- Splash hood over the disc brush of a floor scrubber; it also carries the deck's side guards.
- Datum: brush axis, z from the floor, y rearward.
- The brush's rigid disc is 496 mm across, up to z = 66.
- A stiff plate, 454 mm across, lies under the roof with its top at z = 99 and takes M5 screws at (0, −188), (±185, 95), (±51, −132) and (±80, −123).
- The drive, 100 mm across, and its brackets, out to (±66, ±53), pass through the roof. So does a lifting lug within x = ±25, y = 121 to 173. A 10 mm water nozzle passes at (0, −148).
- Guards stand on a ledge at z = 88, on 4.2 mm screws at (±237, −44) and (±241, 0). Their 48 mm rollers turn at (±224, −86), from z = 97 up, on pins whose M5 screws pass through the ledge. Under each guard a 2 mm stainless plate backs the ledge.
- Above z = 110, and from y = 190 rearward above z = 104, the room belongs to the chassis.
- Constant spray and knocks; 1,500 a year.

The hood is a wide, shallow bowl with no undercuts, which suits vacuum forming on a one-sided tool. ABS takes spray and knocks. A 3 mm sheet nearly keeps its thickness on the roof, which touches the tool first, so the walls are drawn from the margin round the tool. In a clamping frame 640 mm square inside, that margin is some 205,000 mm²; the walls add 88,000 mm², so the skirt thins to about 3 × 205 / 293 = 2.1 mm on average, less than the program's even 3 mm. A tighter frame thins it further. The first formings must show that the skirt still takes the knocks. The plate beneath carries the forces of drive and lift; knocks on the guards go through the ledge, which lies outside that plate and has its own steel backing.

The skirt is 510 mm across at its lower edge, z = 46, and leaves about 4 mm round the brush disc. It leans in by 3° for release. At z = 88 a ledge about 16 mm wide gives the guards a seat, flat for about 8 mm between its radii. The roof is at z = 102, directly on the plate.

Two scallops of 25.5 mm radius in the upper step make room for the rollers, 1.5 mm clear. One routed window lets the drive, its brackets and the lug through: 140 mm wide round the drive and 76 mm wide behind it. The screw holes are drilled in a jig, because forming doesn't place them closely enough.

CAD program (build123d, mm):

```python
"""Deck cover."""

import math
from build123d import *

WALL = 3  # thickness, drawn even throughout
DECK_PROFILE = [(255, 46), (252.7, 88, 7), (236.5, 88, 2), (235.7, 102, 7), (0, 102)]
DECK_TOP = 102
DECK_STEP = 88
DECK_WINDOW = [(0, -58), (70, -58, 10), (70, 58, 10), (38, 70, 10), (38, 178, 10), (0, 178)]
DECK_SCREWS = [(0, -188), (185, 95), (-185, 95)]
NOZZLE_Y = -148
NOZZLE_STEM = 10
STOP_AT = (85, -139)
STOP_TURN = 18
STOP_SCREWS = [(-30, 17), (0, 17)]
GUARD_PIN = (240, 111)
GUARD_ROLLER_D = 48
GUARD_SCREW_R = 241
GUARD_SCREW_ANGLES = (100.5, 90)
CLEAR = {3: 3.4, 4: 4.5, 5: 5.5, 6: 6.6}  # clearance holes
ADD = Mode.ADD
CUT = Mode.SUBTRACT
X, Y, Z = Vector(1, 0, 0), Vector(0, 1, 0), Vector(0, 0, 1)


def across(axis, at):
    """Sketch plane square to an axis: "x" has (y, z), "y" has (x, z), "z" has (x, y)."""
    return {"x": Plane.YZ.offset(at), "y": Plane.XZ.offset(-at), "z": Plane.XY.offset(at)}[axis]


def grown(corners, by, closed=True):
    """Corners (u, v, radius) of an outline moved outward, or of an open line moved to its left."""
    points, moved = [Vector(c[0], c[1]) for c in corners], []
    hand = -1 if closed and sum(a.cross(b).Z for a, b in zip(points, points[1:] + points[:1])) > 0 else 1
    for k, (point, corner) in enumerate(zip(points, corners)):
        before, after = (point - points[k - 1]).normalized(), (points[(k + 1) % len(points)] - point).normalized()
        if not closed:
            before, after = (after, after) if k == 0 else (before, before) if k == len(points) - 1 else (before, after)
        shift = Z.cross(before + after) * (hand * by / (1 + before.dot(after)))
        radius = corner[2] if len(corner) > 2 else 0
        moved.append((point.X + shift.X, point.Y + shift.Y, radius and max(radius - hand * by * math.copysign(1, before.cross(after).Z), 0.5)))
    return moved


def outline(corners, plane=Plane.XY, grow=0, closed=True):
    """A wire through corners (u, v, radius), rounded where a radius is given."""
    corners = grown(corners, grow, closed)
    points, turns, edges = [Vector(c[0], c[1]) for c in corners], [], []
    for k, (point, (_, _, radius)) in enumerate(zip(points, corners)):
        back, on = (points[k - 1] - point).normalized(), (points[(k + 1) % len(points)] - point).normalized()
        half = math.radians(back.get_angle(on)) / 2
        reach = radius / math.tan(half)
        turns.append([point + back * reach, point + (back + on).normalized() * (radius / math.sin(half) - radius), point + on * reach] if reach > 1e-6 else [point])
    for turn, following in zip(turns, turns[1:] + turns[:1] * closed + [None] * (not closed)):
        if len(turn) == 3:
            edges.append(Edge.make_three_point_arc(*turn))
        if following and (following[0] - turn[-1]).length > 1e-5:
            edges.append(Edge.make_line(turn[-1], following[0]))
    return Wire(edges).moved(plane.location)


def both_sides(half):
    """A symmetric outline from the corners of its +u half."""
    return list(half) + [(-c[0], *c[1:]) for c in reversed(half) if c[0]]


def prism(corners, axis, start, end, mode=ADD, grow=0):
    """Extrudes an outline along an axis."""
    extrude(Face(outline(corners, across(axis, start), grow)), amount=end - start, dir={"x": X, "y": Y, "z": Z}[axis], mode=mode)


def rounds(d, axis, start, end, spots=((0, 0),), mode=ADD):
    """Round bosses or holes along an axis."""
    way = {"x": X, "y": Y, "z": Z}[axis] * math.copysign(1, end - start)
    add([Solid.make_cylinder(d / 2, abs(end - start), Plane(across(axis, start).from_local_coords(tuple(s[:2])), z_dir=way)) for s in spots], mode=mode)


def holes(d, axis, start, end, spots=((0, 0),)):
    rounds(d, axis, start, end, spots, CUT)


def revolved(profile):
    return Solid.revolve(Face(outline(profile, Plane.XZ)), 360, Axis.Z)


def polar(r, angle):
    return r * math.sin(math.radians(angle)), r * math.cos(math.radians(angle))


def mirrored(spots):
    """Each spot, and its image across x = 0."""
    return [(side * s[0], *s[1:]) for s in spots for side in (1, -1)]


def spot(frame, *point):
    return (frame * Pos(*point)).position


STOP_FRAMES = [Pos(side * STOP_AT[0], STOP_AT[1]) * Rot(0, 0, side * STOP_TURN) for side in (1, -1)]
STOP_FEET = mirrored([tuple(spot(STOP_FRAMES[0], *s, 0))[:2] for s in STOP_SCREWS])
PIN_AT = polar(*GUARD_PIN)
GUARD_SCREWS = [polar(GUARD_SCREW_R, a) for a in GUARD_SCREW_ANGLES]
COVER_HOLES = [(CLEAR[5], DECK_TOP, DECK_SCREWS + STOP_FEET), (NOZZLE_STEM + 1, DECK_TOP, [(0, NOZZLE_Y)]), (CLEAR[5], DECK_STEP, mirrored([PIN_AT])), (CLEAR[4], DECK_STEP, mirrored(GUARD_SCREWS))]
SCALLOP_R = GUARD_ROLLER_D / 2 + 1.5  # the upper step makes room for the guards' rollers


def deck_solid(inset=0, low=DECK_PROFILE[0][1]):
    (r0, z0), (r1, z1, _) = DECK_PROFILE[:2]
    line = grown([(r0 + (z0 - low + 5) * (r0 - r1) / (z1 - z0), low - 5), *DECK_PROFILE[1:]], inset, closed=False)
    bay = grown([(0, DECK_STEP), (SCALLOP_R, DECK_STEP), (SCALLOP_R + 0.7, DECK_TOP - 3), (SCALLOP_R + 9.7, DECK_TOP + 6)], -inset, closed=False)
    scallops = [revolved([*bay, (0, bay[-1][1])]).moved(Pos(at)) for at in mirrored([PIN_AT])]
    return (revolved([*line, (0, line[0][1])]) & Solid.make_cylinder(300, 200, Plane((0, 0, low)))) - scallops


with BuildPart() as cover:
    add(deck_solid())
    add(deck_solid(WALL, 30), mode=CUT)
    prism(both_sides(DECK_WINDOW), "z", DECK_STEP, DECK_TOP, CUT)
    for d, z, spots in COVER_HOLES:
        holes(d, "z", z - WALL, z, spots)

result = cover.part
```
